Chips and coolant must stay out of the wedge in the middle of a power chuck, while bar still passes through its 52 mm hole. Design the part that closes this centre; 3,000 a year. All depths are from the body's face.

The body has a recess 82 across and 8 deep, a hole of 56 behind it, and three M5 threads, going 7 into the recess's floor, on a 69 circle midway between the jaws. Three jaws at 120° slide in by 3.7. Their serrated part, 35 wide, starts at radius 38.5 when open. Below it, a step 8.15 deep reaches in to radius 32.

Behind sits a plunger with a 56 bore. Its front moves between 30 and 46 deep. A nut with a 52 bore and an outside of 66 comes forward to 52 deep. Nothing may project from the face. The part carries no load beyond stray chips and its own spin at 4,500 rpm.

One turned piece does both jobs: a flange over the jaws' inner ends and a sleeve through the plunger. With no real load, C45 tube is enough, blackened against rust.

The sleeve is 55.7 outside, 0.15 clear all round in the plunger. At 51.5 long, it stops 0.5 short of the nut and still reaches 5.5 into the plunger when that is fully back. Its bore of 52 leaves a wall of 1.85, thin but unloaded.

The flange is 8 thick and fills the recess. Three flats, 34 from the axis, stay 0.8 clear of the serrated parts when the jaws are closed. The flange laps the jaws' steps by 2 when open and 5.7 when closed, with a gap of 0.15. These gaps hold chips back but do not seal. Coolant gets through their 0.15 to the wedge, so the cover misses that need. Sealing the cover alone would not cure it, since coolant also seeps in along the jaws' guideways. The choice is the lead engineer's: seal the jaws as well as the cover, for which body and jaws must be redrawn, or accept an open chuck that lets some coolant in. This cover suits the open chuck. There the wedge must have fresh water-resistant grease every day, through the nipples in the jaws' outer ends; it holds off rust and wear, but does not keep coolant out.

The M5 heads are sunk 5.5 in the three corners between the flats, which leaves 2.5 of steel under them.

CAD program (CadQuery, mm):

```python
"""Cover."""

from math import cos, radians, sin
import cadquery as cq

GAP = 0.1  # play in seats that are only turned
EDGE = 0.5
CHAMFER = 1
JAW_ANGLES = (0, 120, 240)
BETWEEN_JAWS = [a + 60 for a in JAW_ANGLES]
THROUGH_D = 52
COVER_D, COVER_FLAT = 82, 34
COVER_CIRCLE = 69
COVER_CLEAR = 5.5
COVER_CBORE = 10
COVER_SINK = 5.5
COVER_T = 8
COVER_L = 51.5
SLEEVE_BORE = 56
CHIP_GAP = 0.15  # round the sleeve, and under the flange where it laps the master jaws
SLEEVE_D = SLEEVE_BORE - 2 * CHIP_GAP


def on_circle(d, angles):
    return [(d / 2 * cos(radians(a)), d / 2 * sin(radians(a))) for a in angles]


# flats clear the master jaws' teeth
flats = (
    cq.Workplane("XY")
    .polyline(on_circle(4 * COVER_FLAT, BETWEEN_JAWS))
    .close()
    .extrude(-COVER_T)
)

sleeve = (
    cq.Workplane("XY")
    .circle(SLEEVE_D / 2)
    .extrude(-COVER_L)
    .faces("<Z")
    .edges()
    .chamfer(EDGE)
)

cover = (
    cq.Workplane("XY")
    .circle((COVER_D - GAP) / 2)
    .extrude(-COVER_T)
    .faces("<Z")
    .edges()
    .chamfer(EDGE)
    .intersect(flats)
    .union(sleeve)
)

result = (
    cover.faces(">Z")
    .workplane(origin=(0, 0, 0))
    .cskHole(THROUGH_D, THROUGH_D + 2 * CHAMFER, 90)
    .pushPoints(on_circle(COVER_CIRCLE, BETWEEN_JAWS))
    .cboreHole(COVER_CLEAR, COVER_CBORE, COVER_SINK)
)
```
